Fingers, sleeves and grit must be kept out of the gears that turn the robot's cup frame. Design the wall that runs round them; one per machine, 200 a year.

Seen from the pane, with the turning axis as zero: the ring gear is 248 mm across its tips. Below it, at 154 mm, sits a pinion of 76 mm, whose bearing bracket reaches 80 mm to each side and down to 198 mm. Behind them is a flat steel plate with a top of 135 mm radius and straight sides down to 227 mm. The frame's centre plate turns 54 mm in front of that plate and mustn't touch. Separate sheets close the bottom and the lower front. The guard carries no load but knocks, and it works outdoors.

The gears lie one above the other, so the wall follows them as an upside-down U: a half circle over the ring gear with straight legs past the pinion. One strip of 2 mm DC01 makes it, laser-cut and rolled. This soft sheet rolls easily, and paint protects it.

The inner radius of 130 mm clears the gear's tips by 6 mm. Outside, the guard measures 132 mm, so 3 mm of the rear plate shows all round as a ledge for the weld.

The legs reach 222 mm below the axis. That passes the bearing bracket and leaves room for the bottom sheet between them. The strip is 51 mm deep, which covers the gears as far as possible while keeping 3 mm from the turning centre plate.

CAD program (build123d, mm):

```python
"""Gear guard."""

import math
from build123d import *

GUARD_R, GUARD_T, GUARD_DEEP, GUARD_LOW = 130, 2, 51, -222


def polar(r, angle, about=(0, 0)):
    return about[0] + r * math.cos(math.radians(angle)), about[1] + r * math.sin(math.radians(angle))


def bearing_of(a, b):
    return math.degrees(math.atan2(b[1] - a[1], b[0] - a[0]))


def belt(*nodes):
    """An outline drawn anticlockwise round corners (x, y) and circles (x, y, r); a negative r is a hollow."""
    nodes = [(*n, 0)[:3] for n in nodes]
    after = nodes[1:] + nodes[:1]
    ways = [bearing_of(a, b) + math.degrees(math.asin((a[2] - b[2]) / math.dist(a[:2], b[:2]))) for a, b in zip(nodes, after)]
    edges = []
    for k, (a, b) in enumerate(zip(nodes, after)):
        turn = (ways[k] - ways[k - 1]) % 360 - 360 * (a[2] < 0)
        if a[2]:
            edges.append(Edge.make_three_point_arc(*(polar(a[2], ways[k] - 90 - turn * f, a) for f in (1, 0.5, 0))))
        edges.append(Edge.make_line(polar(a[2], ways[k] - 90, a), polar(b[2], ways[k] - 90, b)))
    return Face(Wire(edges))


r, outer = GUARD_R, GUARD_R + GUARD_T
with BuildPart() as guard:
    with BuildSketch():
        add(belt((outer, GUARD_LOW), (0, 0, outer), (-outer, GUARD_LOW), (-r, GUARD_LOW), (0, 0, -r), (r, GUARD_LOW)))
    extrude(amount=GUARD_DEEP)

result = guard.part
```
